Two lamps hang under a 3.4 mm aluminium shelf at the front of a tracked robot. We need a plate for each, on top of the shelf, to spread the pull of the lamp's two screws. That makes forty a year.

Datum: the lamp's centre, x to the lamp's rear; each lamp is turned 30° outward. The M3 × 10 cap screws pass down through plate and shelf at x −7 and x 8, y 0, and need at least 4 mm of thread in the lamp. The shelf's front edge runs slantwise and comes within 22 mm of the centre, 8° off the −x direction; the plate should not overhang it. A lamp weighs 75 g and is shaken hard by the tracks. The plate is out in the rain, where hands reach past it.

The screw's length sets the thickness. Of its 10 mm, 3.4 mm pass the shelf and 4 mm must stay in the lamp, so at most 2.6 mm are left. I take 1.9 mm sheet, which leaves 4.7 mm of thread.

The plate is 40 × 22 mm. Through its 1.9 mm the pressure under each 5.5 mm head widens at about 30° to a circle of 7.7 mm, so a head bears on 37 mm² of shelf instead of 15 mm². The rest of the plate carries little. It stops 0.8 mm short of the slanting edge at its nearest corner. The two 3.4 mm holes are 15 mm apart and not symmetrical, as the lamp's are, and a plate put on the wrong way round only sits 1 mm further back.

6061-T6 matches the shelf, so wet metal faces like metal. Laser cutting gives outline and holes in one go and needs no tool. The corners have a 1 mm radius, and tumbling takes the burr off.

The model, in CadQuery:

```python
"""Lamp plate. x and y run from the lamp's centre; z = 0 is the shelf's underside, where the lamp's top lies."""

import cadquery as cq

SHELF_T = 3.42
LAMP_PLATE_T = 1.9
CLEAR = {3: 3.4, 4: 4.5, 5: 5.5, 6: 6.6, 8: 9}

LAMP_SCREWS = [(-7, 0), (8, 0)]

plate = (
    cq.Workplane("XY", origin=(0, 0, SHELF_T))
    .rect(40, 22)
    .extrude(LAMP_PLATE_T)
    .edges("|Z")
    .fillet(1)
    .faces(">Z")
    .workplane(origin=(0, 0, 0))
    .pushPoints(LAMP_SCREWS)
    .hole(CLEAR[3])
)

result = plate
```
